- A bridge runs on two rail carriages, and a magnet on each side holds it at its home end. This part, on the carriage's end, gives the magnet something to pull and keeps the stop off the plastic wiper.
- Heights count from the rail's foot, widths from its centre line.
- Carriage: 34 mm wide, top at 28 mm. Two M2 threads, 24 mm apart at 21 mm height, lie behind the wiper.
- Rail: its top is at 15 mm and must not be touched.
- Stop: a magnet 10 mm across, centred at 21.75 mm height, behind a rubber pad 15 wide, 12 high and 2 mm thick. The stop's metal lies level with the magnet and also faces the inner M2 screw.
- The bridge arrives at up to 0.5 m/s; each magnet should hold with about 7.5 N.
- Dry workshop air. 120 a year.

A magnet has to pull on this plate in plain workshop air, so it is stainless 430, which is magnetic and needs no coating. A flat outline suits laser cutting; tumbling then takes off the burrs.

The plate is 31 x 10 mm. Centred on the screws, it stands from 16 to 26 mm high, so it clears the rail by 1 mm, stays under the carriage's top and covers all but the top 0.75 mm of the magnet.

The two holes are 2.4 mm, 24 mm apart, and countersunk for M2. A cap head is 2 mm high, as thick as the pad, so the inner one would strike the stop's metal. Countersunk heads lie flush and leave the pad to take the blow. The countersinks are about 1 mm deep, so 3 mm sheet keeps about 2 mm under them.

The model, in OpenSCAD:

```openscad
// Strike plate. Covers the carriage's end seal, and is what the home magnet pulls on.
// Drawn lying flat: the origin is midway between the screws, 21 mm above the rail's foot,
// height runs along y, and z points from the wiper to the stop.

$fn = 96;

CLEAR = 2.4;         // clearance hole of an M2 screw
COUNTERSUNK = 2.24;  // head diameter over screw diameter
TIES = 24;           // between the screws
CAP_SCREW = 2;
STRIKE_W = 31;
STRIKE_H = 10;
STRIKE_T = 3;
STRIKE_R = 1;
SIDES = [-1, 1];
STRIKE_HOLES = [for (s = SIDES) [s * TIES / 2, 0]];
eps = 0.01;

module slab(length, width, thickness, corner) {
    linear_extrude(thickness)
        offset(r = corner)
            square([length - 2 * corner, width - 2 * corner], center = true);
}

// 90 degree countersink, open at z = thickness, with its hole right through
module countersunk_hole(r, head_r, thickness) {
    rotate_extrude()
        polygon([
            [0, -eps],
            [r, -eps],
            [r, thickness - (head_r - r)],
            [head_r + eps, thickness + eps],
            [0, thickness + eps]
        ]);
}

difference() {
    slab(STRIKE_W, STRIKE_H, STRIKE_T, STRIKE_R);
    for (p = STRIKE_HOLES)
        translate(p)
            countersunk_hole(CLEAR / 2, COUNTERSUNK * CAP_SCREW / 2, STRIKE_T);
}
```
